A harness of thirteen leads passes through a hollow robot joint. At one end of the joint's steel tube it must be held, so that the twist stays in the length beyond.

- The tube's bore is 49 mm; at least 15 mm of its length is free for the clamp.
- The bundle is 29 mm across. Its outer leads, as diameter at (x, y) from the bore's centre: 9 at (−2.1, −9.6); 8 at (9.6, −3.1) and (−1.1, 10.2); 6.5 at (−9.3, −6.2), (−11.2, 0.3) and (−6.7, 5.3); 4 at (12.2, 2.5), (6.5, −8.6) and (5.1, 10.5).
- The joint swings 115° each way from the untwisted middle.
- The harness has plugs on its ends, so the clamp must go on from the side.
- Some grease is about. No sharp edge may touch the leads.
- 300 a year.

Grip, soft edges and fitting from the side all point to one slit block of rubber. NBR stands the grease.

The hole isn't round: it follows a band drawn tight round the outer leads, so the bundle can't roll inside the clamp when the joint twists it. A round 29 mm hole would leave gaps over the smaller leads and hold mainly by friction.

Outside, the clamp is 50.5 mm for a 49 mm bore. The tube squeezes it by 1.5 mm, and that presses the rubber onto the leads and holds the clamp in place without a screw. A 0.6 mm slit from the hole to the outside lets it open over the harness and closes when it is pushed in.

It is 15 mm long and has the same section throughout, so it is cut straight from thick sheet and needs no mould.

CAD program (CadQuery, mm):

```python
"""Arm cable clamp."""

import math
import cadquery as cq


def normals(circles):
    """The outward direction of the straight run that leaves each circle."""
    return [math.atan2(b[1] - a[1], b[0] - a[0]) - math.acos((a[2] - b[2]) / math.dist(a[:2], b[:2])) for a, b in zip(circles, circles[1:] + circles[:1])]


def hull(circles):
    """Those of the circles that a band round them all would touch."""
    return list(dict.fromkeys(max(circles, key=lambda c: c[0] * u + c[1] * v + c[2]) for u, v in circle(2, 72)))


def band(circles):
    """The outline of lines and arcs round circles (u, v, r), anticlockwise."""
    ways = normals(circles)
    rim = lambda c, a: (c[0] + c[2] * math.cos(a), c[1] + c[2] * math.sin(a))
    outline = cq.Workplane("XY").moveTo(*rim(circles[0], ways[-1]))
    for k, c in enumerate(circles):
        sweep = (ways[k] - ways[k - 1]) % math.tau
        outline = outline.threePointArc(rim(c, ways[k] - sweep / 2), rim(c, ways[k]))
        outline = outline.lineTo(*rim(circles[(k + 1) % len(circles)], ways[k]))
    return outline.close()


def circle(pcd, count, start=None):
    """Points on a bolt circle; they straddle the u axis unless start says otherwise."""
    angles = [math.radians((180 / count if start is None else start) + 360 * k / count) for k in range(count)]
    return [(pcd / 2 * math.cos(a), pcd / 2 * math.sin(a)) for a in angles]


CLAMP_WIDTH = 15
CLAMP_SLIT = 0.6
CLAMP_SQUEEZE = 1.5


class Lead:
    def __init__(self, d, place, last):
        self.d = d
        self.place = place  # across and through the bundle
        self.last = last  # the link whose clamp it leaves from


LINKS = ["base", "turret", "arm", "elbow", "forearm"]
BUNDLE = {"J1 power": Lead(11, (-10.2, 9.6), "turret"), "J1 signal": Lead(6.5, (-15.3, 2.3), "turret"), "J2 power": Lead(11, (12.7, 7.9), "turret"), "J2 signal": Lead(6.5, (1.7, 17.1), "turret"),
          "J3 power": Lead(9, (-2.1, -13.5), "elbow"), "J3 signal": Lead(6.5, (-9.3, -10.1), "elbow"), "J4 power": Lead(8, (9.6, -7), "elbow"), "J4 signal": Lead(6.5, (-11.2, -3.6), "elbow"),
          "J5 power": Lead(8, (6.3, 0.6), "forearm"), "J5 signal": Lead(6.5, (2.1, -6.7), "forearm"), "J6 power": Lead(8, (-1.1, 6.3), "forearm"), "J6 signal": Lead(6.5, (-6.7, 1.4), "forearm"),
          "air 1": Lead(6, (-0.7, -0.9), "forearm"), "air 2": Lead(6, (-4.3, -6), "forearm"),
          "turret earth": Lead(4, (7.2, 16.9), "turret"), "arm earth": Lead(4, (12.2, -1.4), "arm"), "elbow earth": Lead(4, (6.5, -12.5), "elbow"), "forearm earth": Lead(4, (5.1, 6.6), "forearm")}
MIDDLES = dict(turret=(0.7, 1.1), arm=(0, -3.9), elbow=(0, -3.9), forearm=(0, 0))  # of the leads that reach each link; they are 39, 29, 29 and 21 across


def place_in(link, lead):
    return lead.place[0] - MIDDLES[link][0], lead.place[1] - MIDDLES[link][1]


bore = 49  # of the reducer's tube
link = "arm"

leads = [(*place_in(link, lead), lead.d / 2) for lead in BUNDLE.values() if LINKS.index(lead.last) >= LINKS.index(link)]
opening = band(hull(leads)).extrude(CLAMP_WIDTH)
slit = cq.Workplane("XY").center(0, -bore / 2).rect(CLAMP_SLIT, bore).extrude(CLAMP_WIDTH)
clamp = cq.Workplane("XY").circle((bore + CLAMP_SQUEEZE) / 2).extrude(CLAMP_WIDTH).cut(opening).cut(slit)

result = clamp
```
